A sweeping brush on a swinging arm gives way to kerbs, and a tension spring pulls it back out. This piece anchors the spring's fixed end under a chassis rail.

Datum: the lower outer edge of the rail, whose underside is 40 mm wide. The rail is a steel tube with 3 mm walls and corners rounded to 4.5 mm; the datum is where its side and underside would meet.
- The spring lies level and square to the rail, 17.5 mm below its underside, and hooks in just inboard of the outer edge.
- Spring wire 3.5 mm, coil diameter 28 mm.
- Pull: up to 300 N outward, repeated at every kerb contact. The line swings a few degrees sideways.
- The spring must be replaceable without cutting or grinding.
- Road spray and grit. The chassis is welded and coated as one.
- 600 a year are needed.

The pull acts across the rail, so the plate stands in that plane and is loaded on edge. It is 30 mm wide, 32 mm deep and 5 mm thick, laser-cut from S235 and welded under the rail.

300 N at 17.5 mm gives 5,250 N·mm at the weld. The plate ends flush with the rail's side, so its outer 4.5 mm lie under the rounded corner and 25.5 mm meet the flat. The root's modulus there is 5 × 25.5²/6 = 542 mm³, so the stress is 9.7 MPa. That leaves ample margin for repeated pulls and for the small sideways swing.

The hook goes through a slot 20 × 6 mm. Its height clears the 3.5 mm wire after coating, and its length gives room to turn the hook in and out by hand. The slot ends 5 mm from the plate's outer edge, and the hook rests on that strip. The lower corners are rounded to 5 mm.

The model, in build123d:

```python
"""Spring lug. The origin is the middle of its top edge, on the rail's underside and 15 mm inboard of the rail's outer edge; z points up."""

import math
from build123d import *

AFT = (0, 1, 0)
RIGHT = (-1, 0, 0)
FRONTAL = Plane((0, 0, 0), x_dir=RIGHT, z_dir=AFT)  # sketches as seen from behind
TUBE_H = 60
RAIL_Z = 450
RAIL_LOW = RAIL_Z - TUBE_H / 2
SWING_PLATE_Z = 400
SWING_PLATE_T = 5


def face(points, radius=0):
    """A face through (u, v) or (u, v, corner radius) points."""
    corners = []
    for k, p in enumerate(points):
        here, r = Vector(p[:2]), p[2] if len(p) > 2 else radius
        a, b = ((Vector(points[(k + j) % len(points)][:2]) - here).normalized() for j in (-1, 1))
        half = math.radians(a.get_angle(b)) / 2
        back = r / math.tan(half)
        corners.append((here + a * back, here + (a + b).normalized() * (r / math.sin(half) - r) if r else None, here + b * back))
    edges = []
    for (start, middle, end), following in zip(corners, corners[1:] + corners[:1]):
        if middle is not None:
            edges.append(Edge.make_three_point_arc(start, middle, end))
        if (following[0] - end).length > 1e-6:
            edges.append(Edge.make_line(end, following[0]))
    made = Face(Wire(edges))
    return made if made.normal_at().Z > 0 else -made


with BuildPart() as lug:
    with BuildSketch(FRONTAL):
        add(face([(-15, 0), (15, 0), (15, -32, 5), (-15, -32, 5)]))
        with Locations((0, SWING_PLATE_Z + SWING_PLATE_T / 2 - RAIL_LOW)):
            SlotOverall(20, 6, mode=Mode.SUBTRACT)
    extrude(amount=SWING_PLATE_T / 2, both=True)

result = lug.part
```
